On a toy's 3 mm crankshaft this piece lifts a yoke by 4.4 mm in all, and also takes the drive from a loose acetal gear through a clutch that must slip at about 0.1 N m. With z along the shaft from the middle of the yoke, which is 4 mm thick and has a window 9.2 mm wide, a fixed bearing ends at z -2.5, the gear (3 mm wide, 5.8 mm bore, six pockets in its face between radii 4 and 6.6) lies from z 3.6, a spring of 6 mm inner diameter presses it toward the yoke with 7.5 N, and a crank begins at z 12.5. The shaft has a flat 0.9 mm from its axis from z -2.3 on, facing 169.7 degrees clockwise from the throw as seen from the gear; forced legs press the yoke on this piece with 239 N, and 100,000 are needed a year.

Cam, clutch face and gear bearing all have to keep one angle and one axis, so I make them in one moulding. PA6 is tough and runs well, greased, on the acetal gear.

The cam is 9 mm across and 2.2 mm off centre. That leaves about 1.1 mm of wall at the thinnest place round the bore. At 239 N the yoke presses on it with 239 / (9 x 4) = 6.6 MPa. Two small holes core the thick side, and the spoke between them carries the load at dead centre.

A flange 14.8 across carries six face teeth, 0.8 high with 40 degree flanks, so that the gear climbs out and clicks over. With the 7.5 N spring it does so too soon: at the teeth's mean radius of 5.3 mm and a greased friction of 0.1 to 0.15, it slips at 7.5 x 5.3 x tan(46 to 48.5 degrees) = 41 to 45 N mm, only about half of the 0.1 N m asked. So I ask the spring's designer for one that presses with 17 N at its fitted length of 5.9 mm, which gives 93 to 102 N mm. It keeps the 6 mm inner diameter and so fits the same sleeve; stainless spring wire of 0.7 mm bears the load, at 8 x 17 x 6.7 / (pi x 0.7^3) = 850 MPa. The slip torque is to be tested. Behind it a 5.6 mm sleeve carries gear and spring, and stops 0.2 mm short of the crank.

A D bore, 0.06 mm tight over 7 mm, fits one way only and sets the timing.

The part in CadQuery (millimetres):

```python
"""Eccentric. Lifts the yoke; its flange is the driven half of the clutch, and its sleeve carries the output gear. The shaft's flat times it to the cranks."""

from math import atan2, degrees, radians, tan
import cadquery as cq

SIDES = (1, -1)
DRAFT = 0.7
LEAD_IN = 0.3  # chamfer on bores and shaft ends
GEAR_Y = -2
CRANK_Z = 72
SHAFT_D = 3
SHAFT_FLAT = 0.9
SHAFT_PRESS = 0.06
SHAFT_GRIP_X = 5
CAM_R = 4.5
CAM_THROW = 2.2
CAM_W = 4.6
CLUTCH_R = 7.4
CLUTCH_X = 3.6
SLEEVE_R = 2.8
DOGS, DOG_H, DOG_TOP, DOG_FLANK = 6, 0.8, 1, 40  # slips at about 0.1 N m under a spring of 17 N
JOURNAL_X = 12.5
SHOULDER_Z = 116
LEVER_L = 10
ARM_LINK = cq.Vector(0, -LEVER_L - GEAR_Y, SHOULDER_Z - CRANK_Z)
CLOCK = degrees(atan2(-ARM_LINK.y, ARM_LINK.z)) - 90  # turns the bore's flat from +y to 169.7 degrees clockwise from the throw, to match the shaft


def post(at, way, radius, length, draft):
    """A round post or hole that starts at a point and widens along its way by the draft."""
    end_radius = radius + length * tan(radians(draft))
    return cq.Workplane(obj=cq.Solid.makeCone(radius, end_radius, length, cq.Vector(*at), cq.Vector(0, 0, way)))


def clutch_dog():
    """One face tooth of the slip clutch, standing on the flange."""
    foot, top = DOG_TOP / 2 + DOG_H / tan(radians(DOG_FLANK)), DOG_TOP / 2
    return (
        cq.Workplane("YZ", origin=(SLEEVE_R + 1.2, 0, CLUTCH_X))
        .polyline([(-foot, 0), (foot, 0), (top, DOG_H), (-top, DOG_H)])
        .close()
        .extrude(2.6)
    )


def shaft_seat(low, high):
    """The D bore that is pressed on the crankshaft, with its lead-in at the low end; the flat lies toward +y."""
    radius, flat = (SHAFT_D - SHAFT_PRESS) / 2, SHAFT_FLAT - SHAFT_PRESS / 2
    ramp = (
        cq.Workplane("YZ")
        .polyline([(flat, high + 1), (flat, low + LEAD_IN), (flat + 1, low + LEAD_IN - 1), (3, low + LEAD_IN - 1), (3, high + 1)])
        .close()
        .extrude(3, both=True)
    )
    return (
        cq.Workplane("XZ")
        .polyline([(0, low), (radius + LEAD_IN, low), (radius, low + LEAD_IN), (radius, high), (0, high)])
        .close()
        .revolve(360, (0, 0), (0, 1))
        .cut(ramp)
    )


flange = cq.Workplane("XY", origin=(0, 0, CAM_W / 2)).circle(CLUTCH_R).extrude(CLUTCH_X - CAM_W / 2)
cam = (
    post((-CAM_THROW, 0, -CAM_W / 2), 1, CAM_R - 0.03, CAM_W, DRAFT)
    .union(flange)
    .union(post((0, 0, CLUTCH_X), 1, SLEEVE_R, JOURNAL_X - CLUTCH_X - 0.2, -DRAFT))
)
for k in range(DOGS):
    cam = cam.union(clutch_dog().rotate((0, 0, 0), (0, 0, 1), k * 360 / DOGS))

# Two holes core the cam; the spoke between them carries the yoke at dead centre.
for side in SIDES:
    cam = cam.cut(post((-CAM_THROW - 1.5, side * 1.8, CAM_W / 2 - 0.2), -1, 0.8, CAM_W, DRAFT))

cam = cam.cut(shaft_seat(-CAM_W / 2, SHAFT_GRIP_X).rotate((0, 0, 0), (0, 0, 1), CLOCK))
cam = cam.cut(post((0, 0, SHAFT_GRIP_X), 1, SHAFT_D / 2 + 0.05, JOURNAL_X, 0.6))

result = cam
```
